- Four of these carry the body shell of a model car; a magnet in the shell sits on each and must hold.
- One design for front and rear, turned up or down by hand to suit the shell, then locked.
- Front place: an M2 threaded hole 6.6 mm long. The magnet's face lies 4.8 mm above the top of the hole. A 2 mm long set screw locks from below in the same hole.
- Rear place: a 2 mm thick bar with an M2 thread. The magnet's face lies 5.2 mm above the bar's top, and a 2 mm high threaded sleeve locks against the bar.
- The shell weighs 60 g, so 0.6 N if one post takes it all.
- Used indoors and often handled; 1,200 a year.

The magnet decides the material: it must be a steel that a magnet holds, which rules out the usual austenitic stainless. I use 42CrMo4 with nickel plating against handling. The 0.6 N load settles nothing.

The cap is 5.2 mm across and 2.5 mm high, domed so that the magnet slides on easily. Six shallow flutes, 0.25 mm deep, give the fingers a grip.

The M2 stem is 5.8 mm long, with a 0.85 mm relief under the cap. In front the cap's underside stands 2.3 mm above the hole, so 3.5 mm of stem is in the hole, with room for the set screw below. At the rear the stem passes the 2 mm sleeve and the 2 mm bar, and shows 1.1 mm below, which is spare for a higher shell.

The thread end is turned first. The dome is then cut with the stem held in soft jaws, and the flutes are milled in a collet.

CAD program (CadQuery, mm):

```python
"""Body post."""

import cadquery as cq

M2 = 2
PITCH = {M2: 0.4}
RELIEF = 0.85  # length of the groove or plain run-out between a cut thread and its shoulder
POST_CAP, POST_CAP_HEIGHT, POST_STEM, POST_FLUTES = 5.2, 2.5, 5.8, 6


def make_body_post():
    """A domed steel cap, on which a magnet of the body shell sticks.
    z = 0 is the cap's underside, 2.3 mm above the top of the front hole and 2.7 mm above the rear bar; the stem points to -z."""
    r, h = POST_CAP / 2, POST_CAP_HEIGHT
    root = M2 / 2 - 0.65 * PITCH[M2]
    flank = M2 / 2 - root
    post = (
        cq.Workplane("XZ")
        .moveTo(0, h)
        .lineTo(r - 1.4, h)
        .threePointArc((r - 0.55, h - 0.25), (r, h - 0.95))
        .lineTo(r, 0.2)
        .lineTo(r - 0.2, 0)
        .lineTo(root, 0)
        .lineTo(root, -RELIEF)
        .lineTo(M2 / 2, -RELIEF)
        .lineTo(M2 / 2, -POST_STEM + flank)
        .lineTo(root, -POST_STEM)
        .lineTo(0, -POST_STEM)
        .close()
        .revolve(360, (0, 0), (0, 1))
    )
    flutes = (
        cq.Workplane("XY")
        .polarArray((POST_CAP + 1.6) / 2, 0, 360, POST_FLUTES)
        .circle(2.1 / 2)
        .extrude(h)
    )
    return post.cut(flutes)


result = make_body_post()
```
